This plate holds a motor under the tip of a multirotor's arm. 600 are needed a year.

Datum: the motor's axis, with x outward along the arm.
- Motor: a foot 26.4 mm across with four M3 threads, 3.5 mm deep, on a 19 mm circle at 45° to x. The shaft's retaining screw, with a 5.7 mm head, turns 0.55 mm off the foot's face.
- Arm: a tongue 10 mm wide lies along x on the face away from the motor. A shoulder 10 mm wide stands at x = -24.6 mm. A lip 10 mm wide starts at x = 22.6 mm.
- Four M3 clamp screws pass beside the tongue at x = ±20.5, y = ±7.5 mm.
- Load: 19 N of thrust toward the arm and 0.39 N m about the axis.
- Outdoors, in dust and rotor wash.

The motor's screws sit 6.7 mm from the centreline and the tongue covers 5 mm, so ordinary heads would hold the plate off the arm. They must be countersunk. A 6.9 mm sink takes 1.85 mm of depth, and 3 mm of 6061-T6 leaves 1.15 mm of straight hole below it. An M3 x 6 then enters the foot by 3.1 mm.

The plate is 49 mm long. A notch 2 mm deep and 10.2 mm wide fits round the arm's lip, so the plate is trapped between lip and shoulder with 0.1 mm of play at each end, 0.2 mm in all, and cannot slide off if the screws loosen. Reliefs of 1.4 mm radius clear the notch's corners for a round cutter.

The sides swell to 28 mm at the middle to support the whole foot, and draw in toward the clamp screws. A 7 mm centre hole gives the retaining screw free room. The plate is routed from sheet and countersunk from the same side.

CAD program (build123d, mm):

```python
"""Lower motor plate."""

from math import cos, radians, sin
from build123d import *

M3_HOLE = 3.2
M3_SINK = 6.9
PLAY = 0.1
RELIEF = 1.4
PLATE = 3
ARM_THICK = 10
TIP_HALF, TIP_LIP = 24.5, 2
TIP_SCREW = (20.5, 7.5)  # 5 from the motor's turning bell, 33.5 across, so that a socket passes
BRACE_EAR = 21
MOTOR_HOLES = 19  # between opposite M3 holes


def rounded(corners):
    """A flat outline through corners (x, y) or (x, y, radius)."""
    with BuildSketch() as outline:
        with BuildLine():
            FilletPolyline([c[:2] for c in corners], radius=[c[2] if len(c) == 3 else 0 for c in corners], close=True)
        make_face()
    return outline.sketch


def both_sides(half):
    """The corners of one side, followed by their mirror images."""
    return [*half, *((-c[0], *c[1:]) for c in reversed(half))]


def polar(radius, angle):
    return radius * cos(radians(angle)), radius * sin(radians(angle))


TIP_SCREWS = [(a * TIP_SCREW[0], b * TIP_SCREW[1]) for a in (1, -1) for b in (1, -1)]
MOTOR_SCREWS = [polar(MOTOR_HOLES / 2, 45 + 90 * k) for k in range(4)]
TIP_EDGE = both_sides([(TIP_HALF, 11.7, 4), (11.5, 10.5, 8)])
TIP_EDGE.insert(2, (0, 15, 14))
ear = 0

eared = [(TIP_HALF, 10.5, 4), (-0.5, BRACE_EAR + 6, 4.5), (-14, 11.7, 8), (-TIP_HALF, 11.7, 4)]
near, far = (eared if ear == side else TIP_EDGE for side in (1, -1))
with BuildPart() as plate:
    with BuildSketch():
        add(rounded([*near, *((x, -y, r) for x, y, r in reversed(far))]))
        with Locations((TIP_HALF, 0)):
            Rectangle(2 * TIP_LIP, ARM_THICK + 2 * PLAY, mode=Mode.SUBTRACT)
        with Locations([(TIP_HALF - TIP_LIP, side * (ARM_THICK / 2 + PLAY - RELIEF)) for side in (1, -1)]):
            Circle(RELIEF, mode=Mode.SUBTRACT)
        with Locations(TIP_SCREWS + [(0, ear * BRACE_EAR)] * abs(ear)):
            Circle(M3_HOLE / 2, mode=Mode.SUBTRACT)
        Circle(3.5, mode=Mode.SUBTRACT)  # clears the shaft screw
    extrude(amount=PLATE)
    with Locations([(x, y, PLATE) for x, y in MOTOR_SCREWS]):
        CounterSinkHole(M3_HOLE / 2, M3_SINK / 2, counter_sink_angle=90)

result = plate.part
```
